Two equal driving pieces, one on a motor's shaft and one on its encoder's spindle, engage a floating plastic ring between them. That makes 40,000 a year. Datum is the face toward the bearing.

Each sits on a ground stub of 7.02 mm js5 and may be 3.5 long. It has to be pressed on and stay on without a screw. On the spindle it also holds a small bearing's inner ring, which is 8 in the bore and 10.5 across its face; the seal beside that ring must not be touched.

The ring is PPS with 40 % glass, which along its fibres grows about twice as much as steel, and is 24 across with a 15.4 bore. In each end it has one slot across the full diameter, 4.00 wide and 3 deep, with its mouth chamfered 1 mm on each side to lead the piece in. The shafts may be a few hundredths out of line, so the ring must be able to slide, yet there can be no backlash at all: the encoder reads 18 bits a turn. It gets to about 100 °C.

No backlash means the wings must fill their slots, so they are 4.01 wide in a 4.00 slot. No pressing process holds that by itself. I sinter the shape in steel, which is cheap at 40,000 a year, then ream the bore and grind the four flanks. Dogs and slots are gauged and paired 0.005 to 0.015 tight. From 20 to 100 °C a slot opens about 0.004 mm more than its wing grows (4 mm × 80 K × 12 millionths), which leaves the lightest pair only 0.001 tight. Across its fibres the ring grows more still, so the lightest pairs must be tried for backlash at 100 °C; if they show any, the pairing must start tighter.

The wings span 23 mm, just inside the 24 mm ring, which puts the contact as far out as it will go. They are 3 thick. Near the hub they are left 4.3 wide, as sintered. Grinding starts 7.3 mm from the centre. The ring's bore has a radius of 7.7, but at the edges of the 4.3 width its curve comes in to 7.39, so the rough part stays out of the slot by 0.09 mm. That is still more than the few hundredths the shafts may be out of line. The hub is 14 mm, which leaves 0.7 mm all round in that bore, so it is the rough part's 0.09 mm that limits the misalignment.

A boss 0.5 high and 10.5 across touches the bearing's inner ring and keeps the rest off the seal. The bore is 7 H6, so the press fit is 0.008 to 0.023 mm.

The model, in build123d:

```python
"""Coupling dog. Reamed for its stub. Its flanks are ground a hundredth wider than the ring's slots: no backlash, and about 35 N to push together."""

from build123d import *

REAM = 0.1
STUB_D, DOG_HUB, DOG_SPAN, DOG_W, DOG_T, DOG_BOSS_D, DOG_BOSS = 7, 14, 23, 4, 3, 10.5, 0.5
DOG_FIT, DOG_ROOT_W, DOG_GROUND = 0.01, 4.3, 7.3


def outline(points, plane=Plane.XY):
    """A polygon; a third number rounds that corner."""
    with BuildSketch() as sketch:
        Polygon(*[p[:2] for p in points], align=None)
        for p in points:
            if len(p) > 2:
                fillet(sketch.vertices().sort_by_distance(p[:2])[0], p[2])
    return plane * sketch.sketch


def section(points):
    return outline(points, Plane.XZ)


def to_axis(contour):
    """All that lies inside a turned contour."""
    return section([(0, contour[0][1]), *contour, (0, contour[-1][1])])


def dog_outline():
    with BuildSketch() as sketch:
        Rectangle(DOG_SPAN, DOG_ROOT_W)
        fillet(sketch.vertices(), 0.5)
        Circle(DOG_HUB / 2)
        fillet([v for v in sketch.vertices() if abs(Vector(v).length - DOG_HUB / 2) < 0.01], 0.5)
    return sketch.sketch


def dog_blank():
    with BuildPart() as dog:
        extrude(Pos(0, 0, DOG_BOSS) * dog_outline(), DOG_T)
        revolve(to_axis([(DOG_BOSS_D / 2, 0), (DOG_BOSS_D / 2 + DOG_BOSS, DOG_BOSS)]), Axis.Z)
        Hole(STUB_D / 2 - REAM)
    return dog.part


with BuildPart() as dog:
    add(dog_blank())
    revolve(to_axis([(STUB_D / 2 + 0.3, 0), (STUB_D / 2, 0.3), (STUB_D / 2, DOG_BOSS + DOG_T)]), Axis.Z, mode=Mode.SUBTRACT)
    with GridLocations(2 * DOG_GROUND + DOG_HUB, DOG_W + DOG_FIT + DOG_HUB, 2, 2):
        Box(DOG_HUB, DOG_HUB, DOG_HUB, mode=Mode.SUBTRACT)

result = dog.part
```
